When a robotic mower of 11.7 kg backs into something at 0.36 m/s, this piece takes the knock (0.76 J) and passes it to the floating shell, which moves up to 3 mm forward or 7 mm back against the chassis. With x rearward from the rear axle and z from the ground, it meets a rear panel at z 156 along (171,0) (162,106) (124,170), lies inside the shell's corner from there to (102,188), and hangs on 3.5 mm screws driven upward at (110,±174), where the shell's bosses end at z 156, and at (124,±84), where they end at z 229 with 2.5 mm of panel between. It must clear wheels of 102.5 mm radius at y 163 to 208, a chassis lug with screw heads down to z 157 (x to 132, y ±50), two 7.4 mm chassis bosses down to z 155 at (107,±62), and a handle up to 190 mm wide where it passes the tail, at z 62 to 88, with 25 mm for fingers above. The handle is fixed to the chassis and reaches back to x 177. Outdoor use; 100,000 a year.

ASA takes sun and knocks, and a 3 mm moulded wall wrapped round the tail spreads the blow to four screws.

The inner pair sits far above the bumper, so two hollow towers rise about 70 mm from its top shelf to z 226.5 and clamp the panel against the shell. Their bores are open from below for screw and driver. The outer pair goes straight through the shelf.

The shelf itself is cut back to a border with pads at the screws, which leaves the chassis lug and the two bosses free as the shell shifts. The front edges stay about 7 mm from the tyres, and still 4 mm when the shell is pushed 3 mm forward.

The gap for the handle is open at the bottom and reaches up to z 118, 30 mm over the grip. It cuts deep into the rear wall, so a bead 3 mm wide and 10 mm proud runs round it and stiffens the edge.

The bead also has to meet a flat wall before the handle does. At 3.5 mm proud it would end at x 178.2 over the gap, and the handle at x 177 would take the knock after 1.2 mm of the shell's 3 mm. At 10 mm it ends at x 184.8, and is still 4.8 mm behind the handle when the shell is fully forward. The bumper needs that room to bend: to stop 0.76 J within 4.8 mm takes about 320 N at the peak, within 1.2 mm it would take 1.3 kN. Whether it bends no further, a sample must show, backed into a flat wall at 0.36 m/s.

CAD program (CadQuery, mm):

```python
"""Rear bumper."""

import math
import cadquery as cq

WALL = 3.0  # of the large mouldings
CLEAR = {2.9: 3.4, 3.5: 4.2, 4.2: 5.0}
TAIL_TOWERS = [(124, 84, 229)]
CORNER_SCREWS = [(110, 174, 156)]
BUMPER_Z = 64
SHELF_Z = 156
BUMPER_EDGE = [(180, 0), (179, 55), (175, 108), (159, 146), (133, 181), (110, 198), (84, 211)]
BUMPER_TOP = [(171, 0), (169, 55), (162, 106), (147, 142), (122, 172), (97, 191), (72, 204)]
HANDLE_GAP = [(118, 50), (98, 118), (-98, 118), (-118, 50)]  # y, z
BUMPER_SIDE = [(112.6, BUMPER_Z - 0.2), (230, BUMPER_Z - 0.2), (230, 170), (101.6, 170), (102, 142), (112, 116)]
SKIN = 2.5  # thickness of the rear panel, which the towers clamp


def tan(degrees):
    return math.tan(math.radians(degrees))


def whole(half):
    """Symmetric points from their half at y >= 0."""
    return [*half, *((p[0], -p[1], *p[2:]) for p in reversed(half) if p[1])]


def inset(net, wall):
    """A net of points moved inward by wall; each point keeps its height."""
    out = []
    for row in net:
        out.append([])
        for j, p in enumerate(row):
            along = row[min(j + 1, len(row) - 1)] - row[max(j - 1, 0)]
            n = (net[-1][j] - net[0][j]).cross(along).normalized()
            n = cq.Vector(n.x, n.y, 0)
            out[-1].append(p + n * (math.copysign(1, -n.dot(p)) * wall / n.dot(n)))
    return out


def arch(points):
    """A smooth curve through the points, closed by a straight line."""
    curve = cq.Edge.makeSpline(points, parameters=list(range(len(points))))
    return cq.Wire.assembleEdges([curve, cq.Edge.makeLine(points[-1], points[0])])


def across(half, z=0.0):
    """A plan curve from the left end over the centre line to the right end."""
    return [cq.Vector(x, -y, z) for x, y in half[:0:-1]] + [cq.Vector(x, y, z) for x, y in half]


def wrap(wall=0.0):
    """A body through the bumper's plan curves that wraps round the tail."""
    net = inset([across(BUMPER_EDGE, BUMPER_Z), across(BUMPER_TOP, SHELF_Z)], wall)
    return cq.Workplane(obj=cq.Solid.makeLoft([arch(row) for row in net], True))


def tower(x, y, foot, top, grow=0.0):
    """A hollow screw tower's outside, or with a negative grow its inside."""
    r, h = 13.6 / 2 + grow, top + grow - foot
    return cq.Workplane(obj=cq.Solid.makeCone(r + h * tan(1.0), r, h, cq.Vector(x, y, foot), cq.Vector(0, 0, 1)))


def handle_gap(grow=0.0):
    gap = cq.Workplane("YZ", origin=(130, 0, 0)).polyline(HANDLE_GAP).close()
    if grow:
        gap = gap.offset2D(grow, "intersection")
    return gap.extrude(90).edges("|X and >Z").fillet(12 + grow)


# x, y, corner radius
SHELF_OPENING = [(146, 66, 6), (113, 72, 5), (113, 97, 5), (138, 104, 6), (122, 148, 8), (101, 166, 4), (101, 220), (40, 220)]

towers, corners = whole(TAIL_TOWERS), whole(CORNER_SCREWS)

side = (
    cq.Workplane("XZ")
    .polyline(BUMPER_SIDE)
    .close()
    .extrude(300, both=True)
    .edges("|Y")
    .edges("<Z")
    .edges("<X")
    .fillet(9)
)

cavity = wrap(WALL)
cavity = cavity.union(
    cq.Workplane(obj=cq.Solid.extrudeLinear(cavity.faces("<Z").val(), cq.Vector(0, 0, -4)))
).intersect(cq.Workplane("XY").box(800, 800, SHELF_Z - WALL, centered=(True, True, False)))

opening = (
    cq.Workplane("XY", origin=(0, 0, SHELF_Z - WALL - 0.3))
    .polyline([p[:2] for p in whole(SHELF_OPENING)])
    .close()
    .extrude(WALL + 0.6)
)
for x, y, r in whole(SHELF_OPENING[:6]):
    opening = opening.edges(cq.selectors.NearestToPointSelector((x, y, SHELF_Z - WALL / 2))).fillet(r)

# with a bead round the handle's gap, which meets a wall before the handle does
bumper = wrap().union(wrap(-10).intersect(handle_gap(3))).intersect(side)
for x, y, z in towers:
    bumper = bumper.union(tower(x, y, SHELF_Z - 1, z - SKIN))
bumper = bumper.cut(cavity).cut(handle_gap()).cut(opening)
for x, y, z in towers:
    bumper = bumper.cut(tower(x, y, SHELF_Z - WALL - 0.5, z - SKIN, -2.4))
for x, y, z in towers + corners:
    bumper = bumper.cut(cq.Workplane("XY", origin=(x, y, z - 7)).circle(CLEAR[3.5] / 2).extrude(8))

result = bumper
```
